The fixed column of a trailer's winding leg. Heights are measured down from its top end, on its axis.

- Inside slides a 40 mm leg tube, whose guide head is 40.5 mm across.
- At the top a round cap, 42.7 mm across and 6 mm thick, lies flush and is pushed upwards with 4.8 kN.
- A carrier holds the column in two 48 mm round seats, each 7 mm thick. They span 122 mm over all, centred 259 mm down.
- Wound in, the leg's fork comes up against the column's foot. The fork's crown slopes at 25° and should meet the axis about 372 mm down. Seated there, the fork must not be able to swing. The slope runs parallel to the carrier's mounting face.

The leg bends the column with up to 150 N m beside the carrier. Rain and salt reach it. 20,000 a year.

The carrier's seats fix the outside at 48 mm, which leaves the wall to choose. A stock wall of 3.5 mm gives a 41 mm bore, so the guide head has 0.5 mm of play without machining the whole length. Stress doesn't decide it: 150,000 / 5,078 = 30 MPa.

The top is counterbored to 43 mm, 6 mm deep, so the cap drops in flush on a ledge. The load pushes the cap up, off that ledge, so a ring weld holds it at 4,800 / (π x 43) = 36 N per mm. The counterbore leaves 2.5 mm of wall to weld to. The top's outer edge is rounded to 1.5 mm.

The foot is sawn at 25° to match the crown. A fork that arrives turned, unless nearly backwards, slides round on the slant until the foot lies evenly on the crown's weld bead, and then can't swing. Sawing, facing and boring are all it needs; the material is S355, welded and then zinc plated.

CAD program (FreeCAD, mm):

```python
"""Outer tube."""

from math import radians, sin, tan

import FreeCAD as App
import Part
from FreeCAD import Vector

CASTER_TURN = -30
CROWN_SLOPE = 25
CROWN_Z = 192
OUTER_D = 48
OUTER_EDGE_R = 1.5
TOP_Z = 570
OUTER_WALL = 3.5
CAP_SEAT = 43
CAP_T = 6
OUTER_FOOT_Z = CROWN_Z + OUTER_D * tan(radians(CROWN_SLOPE)) * abs(sin(radians(CASTER_TURN / 2)))


def mitred_tube(d, wall, length):
    """The slanted end passes through the origin and falls toward +x."""
    drop = d * tan(radians(CROWN_SLOPE))
    below = Part.Face(
        Part.makePolygon(
            [
                Vector(-d, -d, drop),
                Vector(d, -d, -drop),
                Vector(d, -d, -2 * d),
                Vector(-d, -d, -2 * d),
                Vector(-d, -d, drop),
            ]
        )
    ).extrude(Vector(0, 2 * d, 0))
    foot = Vector(0, 0, -d)
    outside = Part.makeCylinder(d / 2, length + d, foot)
    bore = Part.makeCylinder(d / 2 - wall, length + d, foot)
    return outside.cut(bore).cut(below)


length = TOP_Z - OUTER_FOOT_Z
blank = mitred_tube(OUTER_D, OUTER_WALL, length)
rim = [
    e
    for e in blank.Edges
    if isinstance(e.Curve, Part.Circle) and abs(e.Curve.Radius - OUTER_D / 2) < 1e-6
]
cap_seat = Part.makeCylinder(CAP_SEAT / 2, CAP_T, Vector(0, 0, length - CAP_T))
result = blank.makeFillet(OUTER_EDGE_R, rim).cut(cap_seat)
Part.show(result)
```
